- Protects the tip of a drone's arm and is the foot it lands on. Datum: motor axis, u outward, mm.
- The arm is 7 thick, with a pad under the motor 25 wide at u 8. Beyond the motor it ends in a tongue from u 15 to 25: 5.8 wide at the neck, 7 over barbs at u 20, with shoulders 13 wide at u 15.
- Pushed on by hand from outside; it must not work off in flight.
- The motor stands on the arm on a four-lobed foot 32 across, lobes at 45° to the arm. Its four M3 screws, on a 19 circle, have 5.7 heads under the arm and must clamp the arm alone. The shaft end needs an 8 opening below.
- Other pieces hang 5.5 below the arm's underside and must stay off the ground when the arms sag 2.5.
- 7 N standing, more on landing; wet grass.
- 2,000 a year.

A foot that snaps on and takes knocks has to be soft yet tough. TPU of 95 Shore A does both, and 2,000 a year carries a mould with one slide for the arm's pocket.

The sole is 10 mm high, so 2 mm of ground clearance is left after the sag. Inside, ribs 6.2 mm apart close behind the 7 mm barbs. Two 6.4 mm holes in the sole let the outer motor screws' heads bear on the arm, and the heads then stop the guard from sliding off. The sole ends short of the inner two. A slot, open towards the body, passes the shaft.

The cap is 1.5 mm thick above the arm and comes to a point between two lobes of the motor's foot. Hollows from below keep the sole from being one thick lump, and the outer walls and the openings from below have at least 0.5° of draft.

The part in CadQuery (millimetres):

```python
"""Arm guard. Pointed cap and landing foot; the origin is on the floor under the motor's axis.
All four motor screws bear on the arm; the heads of the outer two stand in the sole and keep the guard from sliding off."""

import cadquery as cq

FIT = 0.1  # play beyond the tongue's shoulders and end
GAP = 0.4  # room a side, at the pad's shoulders and in the shaft's slot
ARM_T = 7
ARM_Z = 10  # the sole's height; it holds the lowest of the other pieces 4.5 off the ground
PAD_W = 25
PAD_LOBE = 8
MOTOR_PCD, MOTOR_RELIEF = 19, 8  # 19 x 19 M3 pattern of a 3115 motor, measured across the centre, and the opening under its shaft
TONGUE_START, TONGUE_END, TONGUE_W, TONGUE_SHOULDER = 15, 25, 7, 13  # carries the guard
BARB_AT = 20
BARB_RAMP = 1
GUARD_PLAN = [(-3, 10, 2.5), (0, 13, 3), (8.5, 13, 4), (31, 4.2, 2.5)]
GUARD_CAP_T, GUARD_PEAK, GUARD_MOUTH = 1.5, 13.5, 19  # the cap's edge slants back from its peak at u 13.5 towards u 19, to clear the four-lobed foot of a 3115 motor, 32 across
GUARD_DRAFT, SOLE_DRAFT, CAP_CHAMFER = 1.5, 2, 0.6
FOOT_H, FOOT_TAPER = 3, 30  # the sole narrows to a foot
GUARD_GRIP, GUARD_CATCH = 0.1, 0.4  # a side: interference on the tongue, and how far the ribs close behind its barbs
SOLE_HOLLOW, SOLE_FLOOR = [(6.5, 1.6, 1), (12, 1.6, 1), (12.5, 7, 1.5), (27, 1.8, 1.2)], 2
HEEL_HOLLOW_AT, HEEL_HOLLOW_D = (1.1, 7.6), 2.6
GUARD_HEAD_D, GUARD_HEAD_DRAFT = 6.4, 0.5  # the heads of the outer motor screws pass through to the arm


def both_edges(half):
    """A whole outline from its half on the +y side."""
    return [(x, -y, r) for x, y, r in half] + half[::-1]


def outline(corners):
    """A sketch through corners given as x, y, radius."""
    sketch = cq.Sketch().polygon([c[:2] for c in corners + corners[:1]])
    for x, y, r in corners:
        if r:
            sketch.vertices(cq.selectors.NearestToPointSelector((x, y, 0))).fillet(r).reset()
    return sketch


def guard_mouth():
    """The plan of what lies open above the guard's sole, up to the peak of its cap."""
    side = PAD_W / 2 + 2
    corners = [(-side, -side, 0), (GUARD_MOUTH, -side, 0), (GUARD_PEAK, 0, 2), (GUARD_MOUTH, side, 0), (-side, side, 0)]
    return outline(corners)


def guard_pocket():
    """The plan of the room for the pad's shoulders and the tongue; a rib each side closes behind the barb, and the tongue's end is the stop."""
    head, back = TONGUE_W / 2 - GUARD_GRIP, TONGUE_START + FIT
    rib = TONGUE_W / 2 - GUARD_CATCH
    half = [(PAD_LOBE, PAD_W / 2 + GAP, 0), (back, TONGUE_SHOULDER / 2 + GAP, 0), (back, rib + 2, 0), (back + 2, rib, 0),
            (BARB_AT - BARB_RAMP, rib, 0), (BARB_AT, head, 0), (TONGUE_END + FIT, head, 0)]
    return outline(both_edges(half))


plan = outline(both_edges(GUARD_PLAN))
floor = cq.Workplane("XY")
arm = floor.workplane(offset=ARM_Z)

cap = (
    arm.placeSketch(plan)
    .extrude(ARM_T + GUARD_CAP_T, taper=GUARD_DRAFT)
    .faces(">Z").edges().chamfer(CAP_CHAMFER)
)
sole = (
    arm.placeSketch(plan)
    .extrude(FOOT_H - ARM_Z, taper=SOLE_DRAFT)
    .faces("<Z").wires().toPending()
    .extrude(-FOOT_H, taper=FOOT_TAPER)
)

mouth = arm.placeSketch(guard_mouth()).extrude(ARM_T + GUARD_CAP_T, combine=False)
pocket = arm.placeSketch(guard_pocket()).extrude(ARM_T, combine=False)
# open behind, so that the guard slides on past the motor's shaft
shaft_slot = (
    cq.Workplane("XY")
    .center(-MOTOR_RELIEF / 2, 0)
    .slot2D(2 * MOTOR_RELIEF + 2 * GAP, MOTOR_RELIEF + 2 * GAP)
    .extrude(ARM_Z, taper=GUARD_DRAFT)
)
screw_heads = (
    cq.Workplane("XY")
    .polarArray(MOTOR_PCD / 2, -45, 90, 2)
    .circle(GUARD_HEAD_D / 2)
    .extrude(ARM_Z, taper=GUARD_HEAD_DRAFT)
)
sole_hollow = (
    cq.Workplane("XY")
    .placeSketch(outline(both_edges(SOLE_HOLLOW)))
    .extrude(ARM_Z - SOLE_FLOOR, taper=GUARD_DRAFT)
)
heel_hollows = (
    cq.Workplane("XY")
    .pushPoints([(HEEL_HOLLOW_AT[0], -HEEL_HOLLOW_AT[1]), HEEL_HOLLOW_AT])
    .circle(HEEL_HOLLOW_D / 2)
    .extrude(ARM_Z - SOLE_FLOOR, taper=GUARD_DRAFT)
)

result = (
    cap.union(sole)
    .cut(mouth)
    .cut(pocket)
    .cut(shaft_slot)
    .cut(screw_heads)
    .cut(sole_hollow)
    .cut(heel_hollows)
)
```
